Over the encoder of a servo motor goes a cover that keeps out water jets, 100,000 a year, with parts inside at up to 95 °C. Distances count rearward from its rim, which stands 1 mm off a frame 39.5 mm square with two opposite corners, upper right and lower left from the rear, hollowed to 19.55 mm from the axis; a rubber ring 1.8 mm thick and 1.2 mm wide fills that gap, and M2 screws, each with a bonded sealing washer 4.5 mm across and 0.5 mm thick under its head, go into bosses at 5.5 mm, placed (−15.8, 8.3) mm from the axis and opposite, as seen from the rear. Inside, a 35 mm board, notched to a 4 mm radius round each of these screws, and its wiring reach back to 27 mm, and on top, 22.4 mm above the axis, an 18.6 x 14 mm socket is centred 6.4 mm to the left at 21.7 mm, with an 8 mm collar, an O-ring of 1.5 mm cord and two M2 screws, one 6.6 mm to the left of its centre and 4.7 mm nearer the rim, the other opposite.

Sealing depends on how far the rubber ring is squeezed, so the screws must not decide it. Two tubes inside the cover land on the bosses at 5.5 mm and stop it there. With a 0.4 mm rebate in the rim, the ring has 1.4 mm of room and is squeezed 22%. The rebate's lip also keeps it in place. The screws' 2.3 mm holes lead inside, so the sealing washers under the heads must shut them.

PBT-GF30 V0 stands the heat and moulds in one shot, with 1.5 mm walls and 0.6° of draft on the sides. At 30.5 mm long, the cover leaves 2 mm behind the wiring.

The socket gets a raised pedestal, formed by a slide because it faces sideways to the pull. An 8.4 mm hole takes the collar, and a recess 1.15 mm deep squeezes the O-ring by 23%. The holes for the socket's threaded inserts are blind, so no water can pass along the screws.

The part in build123d (millimetres):

```python
"""Encoder cover. Origin: the middle of the rim."""

from math import radians, tan
from build123d import *

SIDE, CORNER_R, BODY_L = 40, 3.5, 82.5
FLANGE_T = 5
RELIEF_ANGLE = 45
FRAME_L = 46
RELIEF_REAR_R = 5.5
RELIEF_LIP_R = 1
SEAM = 1
COVER_DRAFT, COVER_EDGE_R, COVER_RELIEF_FLOOR = 0.6, 0.8, 19.8
PEDESTAL_W, PEDESTAL_L, PEDESTAL_H, PEDESTAL_R, PEDESTAL_DRAFT = 19.6, 14.8, 2.4, 2.5, 2
PEDESTAL_X, PEDESTAL_AT, PEDESTAL_EDGE_R = -6.4, 73.7, 0.4
M2, M3 = 2, 3
CLEARANCE_D = {M2: 2.3, M3: 3.4}
SOCKET_ORING_D = 8
SOCKET_CORD_ROOM = 1.15
SOCKET_GROOVE_W = 1.9
REBATE, REBATE_LIP = 0.4, 0.45  # in the cover's rim: it locates the gasket
PLASTIC_DRAFT = 1
BOSS_H = 6.5
COVER_SCREW = (-15.8, 8.3)
COVER_WALL, COVER_FLOOR_R, TUBE_D, TUBE_BORE, TUBE_FLOOR, TUBE_DRAFT = 1.5, 0.35, 6.6, 4.7, 2, 0.5
INSERT_D, INSERT_L, INSERT_ROOM = 3, 3, 0.5
PEDESTAL_POCKET_D = 2.8
SOCKET_SCREW = (6.6, -4.7)
COLLAR_PLAY = 0.2
BRACKET_AT = FLANGE_T + FRAME_L
SUPPORT_AT = BRACKET_AT + BOSS_H
COVER_AT = BRACKET_AT + SEAM
COVER_L = BODY_L - COVER_AT
PEDESTAL_TOP = SIDE / 2 + PEDESTAL_H
STAND = (Align.CENTER, Align.CENTER, Align.MIN)


def taper(length, angle):
    return length * tan(radians(angle))


def both(place):
    """A place and the one across the centre from it."""
    return [place, (-place[0], -place[1])]


PEDESTAL_PLANE = Plane((PEDESTAL_X, PEDESTAL_TOP, PEDESTAL_AT - COVER_AT), x_dir=(-1, 0, 0), z_dir=(0, 1, 0))  # on the cover


def outline(corners):
    """A polygon; a corner with a third number is rounded by it."""
    with BuildSketch() as sketch:
        Polygon(*(corner[:2] for corner in corners), align=None)
        for x, y, *radius in corners:
            if radius:
                fillet(sketch.vertices().sort_by_distance((x, y))[0], radius[0])
    return sketch.sketch


def half_section(*corners):
    """A sketch of (radius, z) corners, to be revolved about z; a third number rounds the corner."""
    with BuildSketch(Plane.XZ) as sketch:
        add(outline(corners))
    return sketch.sketch


def body_section(z, side, floor, relief_r, corner_r=CORNER_R, lip_r=RELIEF_LIP_R):
    """The cover's square section, with two opposite corners hollowed like the frame's."""
    with BuildSketch(Plane.XY.offset(z)) as sketch:
        RectangleRounded(side, side, corner_r)
        with PolarLocations(floor + relief_r, 2, RELIEF_ANGLE):
            Circle(relief_r, mode=Mode.SUBTRACT)
        fillet([v for v in sketch.vertices() if v.X * v.Y > 0], lip_r)
    return sketch.sketch


def cover_section(z, inset=0):
    inset += taper(z, COVER_DRAFT)
    return body_section(z, SIDE - 2 * inset, COVER_RELIEF_FLOOR - inset, RELIEF_REAR_R + inset, CORNER_R - inset, max(RELIEF_LIP_R - inset, 0.4))


def socket_opening():
    """The pedestal's hole and O-ring recess, hanging from z = 0."""
    hole, recess, depth = (SOCKET_ORING_D + COLLAR_PLAY) / 2, SOCKET_ORING_D / 2 + SOCKET_GROOVE_W, PEDESTAL_H + 2 * COVER_WALL
    with BuildPart() as part:
        revolve(half_section((0, 0), (recess, 0), (recess - taper(SOCKET_CORD_ROOM, PEDESTAL_DRAFT), -SOCKET_CORD_ROOM),
                             (hole + taper(depth, PLASTIC_DRAFT), -SOCKET_CORD_ROOM), (hole, -depth), (0, -depth)))
    return part.part


tube_from, floor_to = SUPPORT_AT - COVER_AT, SUPPORT_AT - COVER_AT + TUBE_FLOOR
tube_l, well_l = COVER_L - COVER_WALL / 2 - tube_from, COVER_L - floor_to
root = PEDESTAL_H + COVER_WALL * 2 / 3
spread = 2 * taper(root, PEDESTAL_DRAFT)
with BuildPart() as part:
    loft([cover_section(0), cover_section(COVER_L)], ruled=True)
    fillet(part.edges().group_by(Axis.Z)[-1], COVER_EDGE_R)
    loft([cover_section(0, COVER_WALL), cover_section(COVER_L - COVER_WALL, COVER_WALL)], ruled=True, mode=Mode.SUBTRACT)
    fillet(part.faces().filter_by(Plane.XY).sort_by(Axis.Z)[-2].edges(), COVER_FLOOR_R)
    # two screw tubes, which seat on the bosses and so set the gasket's squeeze
    with Locations(*both(COVER_SCREW)):
        with Locations((0, 0, tube_from)):
            Cone(TUBE_D / 2, TUBE_D / 2 + taper(tube_l, TUBE_DRAFT), tube_l, align=STAND)
            Cone(CLEARANCE_D[M2] / 2, CLEARANCE_D[M2] / 2 + taper(TUBE_FLOOR, PLASTIC_DRAFT), TUBE_FLOOR, align=STAND, mode=Mode.SUBTRACT)
        with Locations((0, 0, floor_to)):
            Cone(TUBE_BORE / 2, TUBE_BORE / 2 + taper(well_l, TUBE_DRAFT), well_l, align=STAND, mode=Mode.SUBTRACT)
    # pedestal of the encoder socket
    with BuildSketch(PEDESTAL_PLANE.offset(-root)):
        RectangleRounded(PEDESTAL_W + spread, PEDESTAL_L + spread, PEDESTAL_R)
    extrude(amount=root, taper=PEDESTAL_DRAFT)
    fillet(part.faces().sort_by(Axis.Y)[-1].edges(), PEDESTAL_EDGE_R)
    with Locations(PEDESTAL_PLANE):
        add(socket_opening(), mode=Mode.SUBTRACT)
        with Locations(*both(SOCKET_SCREW)):
            Hole(INSERT_D / 2, INSERT_L + INSERT_ROOM)
    with BuildSketch(PEDESTAL_PLANE):
        with Locations(*both((SOCKET_SCREW[0], -SOCKET_SCREW[1]))):
            Circle(PEDESTAL_POCKET_D / 2)
    extrude(amount=-PEDESTAL_H, taper=PEDESTAL_DRAFT, mode=Mode.SUBTRACT)
    # rebate for the gasket
    extrude(cover_section(0, REBATE_LIP), amount=REBATE, mode=Mode.SUBTRACT)

result = part.part
```
